Twelve M10 screws of class 12.9, evenly spaced on a 100 mm circle, pull a robot's cast aluminium upper arm against its shoulder reducer with about 45 kN each. Their heads are 16 mm across and their holes in the arm 11 mm, and the aluminium should see no more than 150 MPa; this part lies between heads and casting and brings the pressure down to that. It sits on a floor milled to 142 mm across, must leave the middle 40 mm free for a grease plug, and is needed 100 times a year.

Bare heads would press on 106 mm² each: 45,000 / 106 = 425 MPa, nearly three times what the aluminium may see. Twelve loose washers would do, but one ring can't be left out at a single screw, and it goes in as one piece.

The load spreads at about 45° through the steel. With 4 mm of thickness the 16 mm head becomes a 24 mm circle, 357 mm² after the hole, and the pressure falls to 126 MPa. The ring is therefore 24 mm wide, from 76 to 124 mm across. It fits the milled floor and leaves the plug free. The screws stand 26 mm apart, so neighbouring circles don't overlap.

The ring itself takes the 425 MPa under the heads. That is near the limit for S235, so I use S355. It is a flat laser cutting with twelve 11 mm holes, blackened against rust.

The part in CadQuery (millimetres):

```python
"""J2 clamp ring."""

import math
import cadquery as cq

CLEARANCE = {3: 3.4, 4: 4.5, 5: 5.5, 6: 6.6, 8: 9.0, 10: 11.0, 16: 18.0}


def ring(circle, count, start=0.0):
    """Points on a bolt circle."""
    turns = [math.radians(start + 360 * k / count) for k in range(count)]
    return [(circle / 2 * math.cos(a), circle / 2 * math.sin(a)) for a in turns]


out_screw = 10
out_holes = ring(100, 12, 15)
CLAMP_RING_T = 4  # the steel ring spreads the screws' load on the aluminium

radius, wide = math.hypot(*out_holes[0]), out_screw + 2
result = (
    cq.Workplane("XY")
    .circle(radius + wide)
    .circle(radius - wide)
    .pushPoints(out_holes)
    .circle(CLEARANCE[out_screw] / 2)
    .extrude(CLAMP_RING_T)
)
```
